One knob per lamp, 20,000 a year, clamps the sliding ring that sets the spread of a tripod's legs, and its screw is also the pivot of two steel braces, 9 mm wide with 5.2 mm holes. Measured inwards from the outer face of the near brace, on which the knob bears, a captive M5 nut lies at 19.8 to 24.4 mm and a lock nut, which keeps the knob from coming out, at 27.3 to 33.5 mm. The user tightens it by hand to 1 N m, indoors, and fingers need room beside the braces.

The screw has to pass both nuts, so the knob is moulded over an M5 x 50 hexagon bolt, of which 35 mm stands out: 1.5 mm beyond the lock nut. The plastic is PA6-GF30.

A 33 mm grip with six flutes needs about 30 N from finger and thumb for 1 N m. A 14 mm neck holds the grip away from the braces. The neck's end is 12.2 mm across, so it bears all round the brace's 5.2 mm hole.

The bolt's head sits at the root of the grip, keyed by its hexagon, with 2 mm of plastic over it. Above that the knob is cored from the outside, and the grip is hollow underneath with a rim about 2.2 mm thick at the flutes. Both keep thick plastic, and so sink marks, out of the moulding.

The part in FreeCAD (millimetres):

```python
"""Slider knob."""

import math

import FreeCAD as App
import Part
from FreeCAD import Vector

SLIDER_KNOB = dict(d=33, lobes=6, neck_d=13, neck_h=14, grip_h=13)
SLIDER_BOLT = 15
NUTS = {4: (7, 3.2), 5: (8, 4.7), 8: (13, 6.8)}  # across flats, height
HEADS = {5: 3.5, 8: 5.3}
Z = Vector(0, 0, 1)


def hexagon(across, depth):
    r = across / math.cos(math.pi / 6) / 2
    corners = [Vector(r * math.cos(i * math.pi / 3), r * math.sin(i * math.pi / 3), 0) for i in range(6)]
    return Part.Face(Part.makePolygon(corners + corners[:1])).extrude(Z * depth)


def star_knob(d, lobes, neck_d, neck_h, grip_h):
    """The neck's end, which bears on the brace, lies on z = 0; the grip is hollow underneath."""
    flute, neck, shoulder = 0.9 * d / lobes, neck_d / 2, neck_h + 0.8 * grip_h
    rim = d / 2 - 0.45 * flute - 2.2
    profile = [(0, 0), (neck - 0.4, 0), (neck, neck_h), (neck + 0.3, shoulder - 2.2), (rim - 0.2, shoulder - 2.2), (rim, neck_h),
               (d / 2, neck_h), (d / 2 - 0.3, shoulder), (neck, neck_h + grip_h), (0, neck_h + grip_h), (0, 0)]
    knob = Part.Face(Part.makePolygon([Vector(x, 0, z) for x, z in profile])).revolve(Vector(), Z, 360)
    edge = min(knob.Edges, key=lambda e: e.CenterOfMass.distanceToPoint(Vector(0, 0, shoulder)))
    knob = knob.makeFillet(0.05 * d, [edge])
    knob.rotate(Vector(), Z, 180 / lobes)  # the seam falls in a flute and leaves the lobes whole

    flutes = []
    for i in range(lobes):
        cone = Part.makeCone(flute, flute + 0.3, grip_h, Vector(d / 2 + 0.55 * flute, 0, neck_h))
        cone.rotate(Vector(), Z, (180 + 360 * i) / lobes)
        flutes.append(cone)
    return knob.cut(flutes)


def make_bolt(d, length):
    shank = Part.makeCylinder(d / 2, length, Vector(0, 0, -length))
    return hexagon(NUTS[d][0], HEADS[d]).fuse(shank)


bolt = make_bolt(5, 50)
bolt.translate(Vector(0, 0, SLIDER_BOLT))
pocket = Part.makeCone(3.6, 4, SLIDER_KNOB["grip_h"], Vector(0, 0, SLIDER_BOLT + HEADS[5] + 2))

result = star_knob(**SLIDER_KNOB).cut(bolt).cut(pocket)
Part.show(result)
```
